Body of a servo actuator; two lie head to tail between plates. 60 a year.

Datum: motor axis; z to the output, y up, x outward.
- Stator: 44 mm, z −25 to 35, keyway up, 0.84 Nm; windings 40 mm across, 8 mm longer each end.
- Rear bearing 22 × 6 from z −43, 1 mm spring behind.
- Gearbox plate at z 49: 44.3 spigot, M4 at (±16.5, ±24), 4 mm dowel at (23.5, 16).
- Plates at y ±31: M5 at x ±21, z ±28; 4 mm dowels at x 21, z ±16 above, z 0 below.
- Twin's axis at x −55; its 60 mm square gearbox plate starts at z −49.
- Encoder carrier at z −49: 18 mm spigot, M5 at (±10.5, −12.5). Its electronics need 35 × 34 mm, 37 deep.
- Motor plug, 10.3 × 6.9, passes to the rear.
- Upward connector at z −72: 22 mm hole, M3 on a 23 square.
- Splash-tight.

One 6061 block holds motor and electronics, so there is no joint to seal between them. The stator bore and rear bearing seat are both cut from the front, which keeps them in line.

A 44 mm land, 12 mm long, centres the stator. Beyond it the bore is 44.3 mm, which leaves room for adhesive. A 3 mm pin from above enters the keyway and takes the torque: 0.84 Nm at 22 mm radius is 38 N.

The block is 57.25 mm wide and stops 0.25 mm short of the midline to its twin. Behind z −48.5 it narrows to a 44 mm tail, which passes the twin's gearbox plate with 3 mm to spare.

A 13 mm bulkhead carries the bearing and the encoder carrier. An 18 × 11 mm slot through it passes the motor plug. The rear bay is 37 mm wide and 37.5 mm deep. Its rounded corners leave metal for four M3 cover screws.

The model, in build123d:

```python
"""Motor housing."""

from build123d import *

def corners(x, y):
    return [(x, y), (-x, y), (-x, -y), (x, -y)]


def both_sides(points):
    """The points and their mirror images about the X axis, in order round an outline."""
    return [*points, *[(x, -y) for x, y in reversed(points) if y]]


PITCH = {2.5: 0.45, 3: 0.5, 4: 0.7, 5: 0.8, 6: 1.0, 8: 1.25, 10: 1.5, 12: 1.75}
CORE = {2.5: 2.05, 3: 2.5, 4: 3.3, 5: 4.2, 6: 5.0, 8: 6.8, 10: 8.5, 12: 10.2}
RUN_OUT = 3  # pitches drilled beyond a blind thread
LEAD_IN = 0.5
DRIVE_X = 27.5
BLOCK_L, BLOCK_W, BLOCK_H = 115, 98, 62
BLOCK_GAP = 0.5  # between the two actuators, which touch only the plates
PLATE_SCREW_X, PLATE_SCREW_Y, PLATE_DOWEL_Y, PLATE_THREAD = 21, 28, 16, 11.5
TOP_DOWELS, BOTTOM_DOWELS = both_sides([(PLATE_SCREW_X, PLATE_DOWEL_Y)]), [(PLATE_SCREW_X, 0)]  # of each housing, from its axis
DOWEL_D = 4
DOWEL_DEPTH = 6
HOUSING_END = BLOCK_W / 2
HOUSING_INNER, HOUSING_OUTER, HOUSING_SHOULDER = BLOCK_GAP / 2 - DRIVE_X, BLOCK_L / 2 - DRIVE_X, BLOCK_GAP - HOUSING_END
TAIL_W, TAIL_H, TAIL_R, TAIL_END = 44, 57, 2, -86.5
TAIL_Y = (BLOCK_H - TAIL_H) / 2
COVER_SCREWS, COVER_THREAD = [(x, y + TAIL_Y) for x, y in corners(17.5, 24)], 8
BAY_W, BAY_TOP, BAY_BOTTOM, BAY_TOP_R, BAY_BOTTOM_R = 37, 25, -22.5, 6.5, 12
SOCKET_Z = -72
SOCKET_BORE = 22
SOCKET_SCREWS = corners(11.5, 11.5)
STATOR_D = 44
STATOR_Z = -25
STATOR_LAND, BOND_D = 12, 44.3  # a land centres the stack; beyond it the bore leaves a bond line of 0.17 for toughened epoxy
STATOR_PIN_Z = 30
STATOR_PIN_D = 3
STATOR_PIN_L = 10
WINDING_ROOM_D, BULKHEAD_Z = 42, -36
BEARING_D = 22
SHOULDER_D = 18
REAR_BEARING_Z = -43
WAVE_SPRING_H = 1
LEAD_SLOT_Y, LEAD_SLOT = 18, (18, 11)  # passes the motor's and the thermistor's plugs
MOUNT_SCREWS = [(-10.5, -12.5), (10.5, -12.5)]
ADAPTER_SCREWS, ADAPTER_THREAD, ADAPTER_DOWEL = corners(16.5, 24), 8, (23.5, 16)
UP, DOWN = (Align.CENTER, Align.CENTER, Align.MIN), (Align.CENTER, Align.CENTER, Align.MAX)


def level(z):
    return Plane.XY.offset(z)


def under(z):
    """The face that looks down at z; its Y runs against the piece's."""
    return Plane((0, 0, z), (1, 0, 0), (0, 0, -1))


def flipped(points):
    return [(x, -y) for x, y in points]


def bored(plane, points, d, depth):
    with Locations(plane), Locations(*points):
        Cylinder(d / 2, depth, align=DOWN, mode=Mode.SUBTRACT)


def sunk(plane, points, d, bore):
    with Locations(plane), Locations(*points):
        Cone(bore / 2, d / 2, (d - bore) / 2, align=DOWN, mode=Mode.SUBTRACT)


def seat(plane, points, d, depth):
    """A fitting bore with its lead-in."""
    bored(plane, points, d, depth)
    sunk(plane, points, d + 2 * LEAD_IN, d)


def tapped(plane, points, size, depth):
    bored(plane, points, size, depth)
    bored(plane, points, CORE[size], depth + RUN_OUT * PITCH[size])


def dowelled(plane, points, d=DOWEL_D, depth=DOWEL_DEPTH):
    """A blind reamed hole, with the drill's run-out under it."""
    seat(plane, points, d, depth)
    bored(plane, points, d - 0.2, depth + 1)


def disc(d, z0, z1, mode=Mode.ADD):
    with Locations((0, 0, z0)):
        Cylinder(d / 2, z1 - z0, align=UP, mode=mode)


AXIS = [(0, 0)]


def bay_outline():
    with BuildSketch() as bay:
        with Locations((0, BAY_BOTTOM)):
            Rectangle(BAY_W, BAY_TOP - BAY_BOTTOM, align=(Align.CENTER, Align.MIN))
        fillet(bay.vertices().group_by(Axis.Y)[0], BAY_BOTTOM_R)
        fillet(bay.vertices().group_by(Axis.Y)[-1], BAY_TOP_R)
    return bay.sketch


def tail_outline():
    with BuildSketch() as tail, Locations((0, TAIL_Y)):
        RectangleRounded(TAIL_W, TAIL_H, TAIL_R)
    return tail.sketch


def lead_slot():
    with BuildSketch(level(-HOUSING_END)) as way, Locations((0, LEAD_SLOT_Y)):
        SlotOverall(*LEAD_SLOT)
    return way.sketch


front, bulkhead, rear = level(HOUSING_END), under(-HOUSING_END), under(TAIL_END)
top, bottom = Plane((0, BLOCK_H / 2, 0), (1, 0, 0), (0, 1, 0)), Plane.XZ.offset(BLOCK_H / 2)
with BuildPart() as housing:
    with Locations((HOUSING_INNER, 0, HOUSING_SHOULDER)):
        Box(HOUSING_OUTER - HOUSING_INNER, BLOCK_H, HOUSING_END - HOUSING_SHOULDER, align=(Align.MIN, Align.CENTER, Align.MIN))
    extrude(level(TAIL_END) * tail_outline(), amount=HOUSING_SHOULDER - TAIL_END)
    extrude(level(TAIL_END) * bay_outline(), amount=-HOUSING_END - TAIL_END, mode=Mode.SUBTRACT)
    # Stator bore and pin, rear bearing seat and the way for the motor's leads
    seat(front, AXIS, BOND_D, HOUSING_END - STATOR_Z - STATOR_LAND)
    bored(front, AXIS, STATOR_D, HOUSING_END - STATOR_Z)
    seat(top, [(0, -STATOR_PIN_Z)], STATOR_PIN_D, STATOR_PIN_L)
    disc(WINDING_ROOM_D, BULKHEAD_Z, STATOR_Z, Mode.SUBTRACT)
    seat(level(BULKHEAD_Z), AXIS, BEARING_D, BULKHEAD_Z - REAR_BEARING_Z + WAVE_SPRING_H)
    bored(level(BULKHEAD_Z), AXIS, SHOULDER_D, BULKHEAD_Z + HOUSING_END)
    extrude(lead_slot(), amount=BULKHEAD_Z + HOUSING_END + LEAD_IN, mode=Mode.SUBTRACT)
    tapped(front, ADAPTER_SCREWS, 4, ADAPTER_THREAD)
    dowelled(front, [ADAPTER_DOWEL])
    # Encoder mount and cover
    bored(bulkhead, flipped(MOUNT_SCREWS), 5, BULKHEAD_Z + HOUSING_END)
    tapped(rear, flipped(COVER_SCREWS), 3, COVER_THREAD)
    # Receptacle and plates
    bored(top, [(0, -SOCKET_Z)], SOCKET_BORE, BLOCK_H / 2 - BAY_TOP)
    bored(top, [(x, y - SOCKET_Z) for x, y in SOCKET_SCREWS], 3, BLOCK_H / 2 - BAY_TOP)
    for face, dowels in ((top, TOP_DOWELS), (bottom, BOTTOM_DOWELS)):
        tapped(face, corners(PLATE_SCREW_X, PLATE_SCREW_Y), 5, PLATE_THREAD)
        dowelled(face, dowels)

result = housing.part
```
